A magnetic gripper holds steel sheet against its round nose. This ring surrounds the nose and keeps the sheet from sliding.

- Nose, measured forward from the square block's front face: groove 33.3 mm diameter from 0 to 2 mm; collar 34.5 mm from 2 to 5.5 mm with a 1.2 mm long lead-in; then 26 mm diameter, ending at 8.7 mm.
- The sheet must touch this part before the metal. Each 0.1 mm of extra distance costs 5 N of about 107 N pull.
- It must hold 58 N sideways on dry sheet, and much sheet is oily.
- The user changes it by hand, without tools.
- Grippers stand at 45 mm pitch.
- 5 to 60 °C.
- The tool budget allows a two-part mould without slides.
- 3,000 a year, plus spares.

58 N sideways from 107 N of pull asks for a friction coefficient of 0.54, so I choose soft polyurethane, 55 Shore A. The ring is 9 mm long, which puts the tread 0.3 mm ahead of the metal and no further.

At 40 mm diameter it leaves 5 mm to the next gripper. Sixteen lugs are separated by channels 1.5 mm wide and 0.9 mm deep, which lead oil outward. A V-shaped sipe in each lug, 0.5 mm wide, breaks the film that remains. Outside 33 mm diameter the tread falls away by 0.2 mm towards the rim.

A bead inside the rear rim snaps into the nose's groove, and the bore is 0.2 mm smaller than the collar, so the ring sits tight. The bead stands in only 0.5 mm per side. The soft ring strips off the mould's core over it, so no slide is needed. The outside has 1.5° of draft.

The part in CadQuery (millimetres):

```python
"""Friction ring. z = 0 is the square block's front face, and forward is -z."""

from math import radians, sqrt, tan
import cadquery as cq

LEAD_ANGLE = 30
NOSE_D = 26
COLLAR_D, COLLAR_L, COLLAR_LEAD = 34.5, 5.5, 1.2  # carries the friction ring
NECK_D = 33.3
RING_D, RING_L, RING_DRAFT = 40, 9, 1.5
TREAD_FLAT_D, TREAD_CROWN = 33, 0.2  # the lugs fall away toward the rim
BEAD_L, BEAD_LEAD = 1.9, 0.6
RING_STRETCH = 0.2  # on the collar's diameter
LUGS, LUG_H = 16, 0.9
LUG_START, LUG_INNER_R, LUG_OUTER_R = 13.1, 1.6, 0.9  # inner end of a lug, and its corners
CHANNEL_W = 1.5
SIPE_W, SIPE_DEPTH = 0.5, 0.6
SIPE_APEX, SIPE_ARM, SIPE_R = 14.8, 3.3, 2  # a right-angled V with a round tip
LEAD_SLOPE = tan(radians(LEAD_ANGLE))


def revolved(points):
    """A solid of revolution about z, from the corners (radius, z) of its half section."""
    return cq.Workplane("XZ").polyline(points).close().revolve(360, (0, 0, 0), (0, 1, 0))


collar, beyond = (COLLAR_D - RING_STRETCH) / 2, RING_D / 2 + CHANNEL_W
half_pitch = radians(180 / LUGS)


def lug_half_width(y):
    return y * tan(half_pitch) - CHANNEL_W / 2 * sqrt(1 + tan(half_pitch) ** 2)


def around(body):
    """One copy of the body for each lug, spaced about z."""
    shape = body.val()
    return cq.Workplane("XY").polarArray(0, 0, 360, LUGS).eachpoint(lambda loc: shape.moved(loc))


tread = cq.Workplane("XY", origin=(0, 0, -RING_L))

lug = (
    tread.polyline([(-lug_half_width(LUG_START), LUG_START), (lug_half_width(LUG_START), LUG_START),
                    (lug_half_width(beyond), beyond), (-lug_half_width(beyond), beyond)])
    .close()
    .extrude(LUG_H)
    .intersect(cq.Workplane("XY", origin=(0, 0, -RING_L)).circle(RING_D / 2).extrude(LUG_H))
    .edges("|Z").edges(">Y").fillet(LUG_OUTER_R)
    .edges("|Z").edges("<Y").fillet(LUG_INNER_R)
)
sipe = (
    cq.Workplane("XY", origin=(0, 0, -RING_L))
    .moveTo(-SIPE_ARM, SIPE_APEX + SIPE_ARM)
    .lineTo(-SIPE_R / sqrt(2), SIPE_APEX + SIPE_R / sqrt(2))
    .threePointArc((0, SIPE_APEX + SIPE_R * (sqrt(2) - 1)), (SIPE_R / sqrt(2), SIPE_APEX + SIPE_R / sqrt(2)))
    .lineTo(SIPE_ARM, SIPE_APEX + SIPE_ARM)
    .wire()
    .offset2D(SIPE_W / 2)
    .extrude(SIPE_DEPTH)
)

# Cup with a bead inside its rim
ring = revolved([(RING_D / 2, 0), (NECK_D / 2 + BEAD_LEAD, 0), (NECK_D / 2, -BEAD_LEAD), (NECK_D / 2, -BEAD_L),
                 (collar, -BEAD_L), (collar, COLLAR_LEAD - COLLAR_L), (collar - COLLAR_LEAD * LEAD_SLOPE, -COLLAR_L),
                 (NOSE_D / 2, -COLLAR_L), (NOSE_D / 2, -RING_L), (TREAD_FLAT_D / 2, -RING_L),
                 (RING_D / 2 - RING_L * tan(radians(RING_DRAFT)), TREAD_CROWN - RING_L)])

# Channels between the lugs let oil out
channels = cq.Workplane("XY", origin=(0, 0, -RING_L)).circle(beyond).extrude(LUG_H).cut(around(lug))
ring = ring.cut(channels)

# A V sipe in each lug breaks the oil film
ring = ring.cut(around(sipe))

result = ring
```
